- Squeezes a gearbox's input hub on to a smooth 22 mm motor shaft. Datum: the hub's open end.
- Hub: 24.96 outside, with four slots 15.5 long; it steps up to 27 at 14 from the end. A 2.8 mm hole in one finger, 6.2 from the end, is there to hang this part by.
- It must grip 20.6 N m, and 41 N m in emergency stops, in both directions.
- The builder tightens it through a 12.5 mm hole in the surrounding adapter. The hole's axis lies 6.2 from the datum and passes 19 from the shaft's axis.
- The chamber round it is 100 across up to 12 from the datum. From there on a cover surrounds the hub, with a bore of 55.
- It must stay on the hub while no motor is fitted.
- It spins at 3,000 rpm, so balance matters.

One screw across a slit closes the ring, and it can be reached from the side. The collar is 45 mm across and 14 mm high, turned from C45 and blackened.

Opposite the 2 mm slit, a relief slot leaves a hinge 5 mm thick, so the screw's force goes into the grip more than into bending the ring. The M6 × 16 screw, of class 12.9, lies 17 mm off the axis, within sight of the access hole. At 16 N m I expect about 70 N m on the shaft, to be tested.

The 25 mm bore opens to 25.4 mm over the last 3 mm, which leaves the hub's fingers free to bend at their roots.

A radial M4 thread takes a dog-point screw that enters the hub's hole and keeps the slack collar on. Two blind holes, 6 mm wide and 11 mm deep on the relief's side, make up for the slit and the screws.

The model, in OpenSCAD:

```openscad
// Clamp collar. Slit on +y, with a relief opposite that lets it close. With the screw at 16 N m it should hold about 70 N m on the motor shaft.

$fn = 96;
eps = 0.01;

EDGE = 0.3;
LEAD_IN = 0.5;
CLEARANCE = [[3, 3.4], [5, 5.5], [6, 6.6]];
COUNTERBORE = [[3, 6.5], [6, 10.5]];
CLAMP_D = 25;
COLLAR_D = 45;
COLLAR_H = 14;
SLIT_W = 2;
COLLAR_RELIEF_D = 25.4;  // leaves the fingers free to bend at their roots
COLLAR_RELIEF_L = 3;
RELIEF_W = 3;
RELIEF_R = 16;
CLAMP_THREAD = 6;
CLAMP_OFFSET = 17;
CLAMP_SEAT = 7;
CLAMP_H = 6.2;
RUN_OUT_D = 8;  // a spot face where the thread leaves the rim
RUN_OUT_X = -8.5;
KEEPER_THREAD = 4;
BALANCE_D = 6;  // make up for the slit and the screws
BALANCE_DEPTH = 11;
BALANCE_R = 17.5;
BALANCE_ANGLES = [230, 294];

// Points are [radius, height].
COLLAR_SECTION = [
    [CLAMP_D / 2 + EDGE, 0],
    [COLLAR_D / 2 - EDGE, 0],
    [COLLAR_D / 2, EDGE],
    [COLLAR_D / 2, COLLAR_H - EDGE],
    [COLLAR_D / 2 - EDGE, COLLAR_H],
    [COLLAR_RELIEF_D / 2 + EDGE, COLLAR_H],
    [COLLAR_RELIEF_D / 2, COLLAR_H - EDGE],
    [COLLAR_RELIEF_D / 2, COLLAR_H - COLLAR_RELIEF_L + LEAD_IN],
    [CLAMP_D / 2, COLLAR_H - COLLAR_RELIEF_L],
    [CLAMP_D / 2, EDGE]
];

module slit_and_relief() {
    translate([-SLIT_W / 2, 0]) square([SLIT_W, COLLAR_D]);
    hull()
        for (y = [0, -RELIEF_R])
            translate([0, y]) circle(d = RELIEF_W);
}

// A hole along x at screw height, from x = start outwards; side is 1 for +x, -1 for -x.
module cross_hole(d, y, start, side) {
    translate([start, y, CLAMP_H])
        rotate([0, side * 90, 0])
            cylinder(d = d, h = COLLAR_D);
}

difference() {
    rotate_extrude($fn = 192) polygon(COLLAR_SECTION);

    translate([0, 0, -eps])
        linear_extrude(COLLAR_H + 2 * eps) slit_and_relief();

    // Clamp screw
    cross_hole(CLAMP_THREAD, CLAMP_OFFSET, 0, -1);
    cross_hole(RUN_OUT_D, CLAMP_OFFSET, RUN_OUT_X, -1);
    cross_hole(lookup(CLAMP_THREAD, CLEARANCE), CLAMP_OFFSET, 0, 1);
    cross_hole(lookup(CLAMP_THREAD, COUNTERBORE), CLAMP_OFFSET, CLAMP_SEAT, 1);

    // Keeper screw
    cross_hole(KEEPER_THREAD, 0, 0, 1);

    for (angle = BALANCE_ANGLES)
        rotate([0, 0, angle])
            translate([BALANCE_R, 0, COLLAR_H - BALANCE_DEPTH])
                cylinder(d = BALANCE_D, h = BALANCE_DEPTH + eps);
}
```
